The last jet of an oil diffusion pump blows oil vapour sideways into the foreline, so that gas can't come back from the backing pump. We need its nozzle.

Distances are from the pump's upright axis, along the nozzle's level axis. The nozzle sits in the wall of the vapour chamber, an aluminium cylinder of 450 mm outside diameter and 2 mm thickness, with a hole of 80.4 mm. Vapour enters from inside the chamber. The foreline begins with a flat-ended cone at 256 mm. Its bore is 144 mm there and narrows to 122.3 mm at its far end.

The jet must fill that narrow end well enough to hold back 0.5 mbar. Once a year the chamber is lifted straight up with the nozzle in it, and the nozzle must pass the end of the cone.

It works in silicone oil vapour at up to 240 °C, under vacuum, and carries no load but its own weight. Quantity: 150 a year.

What matters here is the throat. At 64 mm its area is 3,217 mm², and the cone's narrow end of 11,750 mm² is 3.7 times that. I estimate that this holds about 0.85 mbar against the 0.5 asked for; it is still to be tested.

The throat runs straight for 6 mm, then the bore opens to 76 mm at the mouth, about 11° a side, so the vapour speeds up as it expands.

The nozzle is turned from thick aluminium tube, which welds to the aluminium chamber. Its outside is a plain 80 mm, to fit the 80.4 mm hole. That leaves 8 mm of metal round the throat and 2 mm at the mouth.

It is 37 mm long, from 217 to 254 mm. The mouth then passes the cone with 2 mm to spare when the chamber is lifted straight. The inner end stands at least 2.4 mm proud of the chamber's curved wall all round, so a square-cut end can be welded without shaping it to the curve.

The part in build123d (millimetres):

```python
"""Ejector. z = 0 is its inner end, 217 mm from the pump's upright axis; z runs outward to the mouth."""

from build123d import *

EJECTOR_L = 37
EJECTOR_D = 80
EJECTOR_THROAT = 64
EJECTOR_MOUTH = 76


def turned(*outline):
    """A solid of revolution about z from its corners (r, z)."""
    with BuildPart() as piece:
        with BuildSketch(Plane.XZ):
            Polygon(*outline, align=None)
        revolve(axis=Axis.Z)
    return piece.part


EJECTOR_BORE = [(EJECTOR_MOUTH / 2, EJECTOR_L), (EJECTOR_THROAT / 2, 6), (EJECTOR_THROAT / 2, 0)]

result = turned((EJECTOR_D / 2, 0), (EJECTOR_D / 2, EJECTOR_L), *EJECTOR_BORE)
```
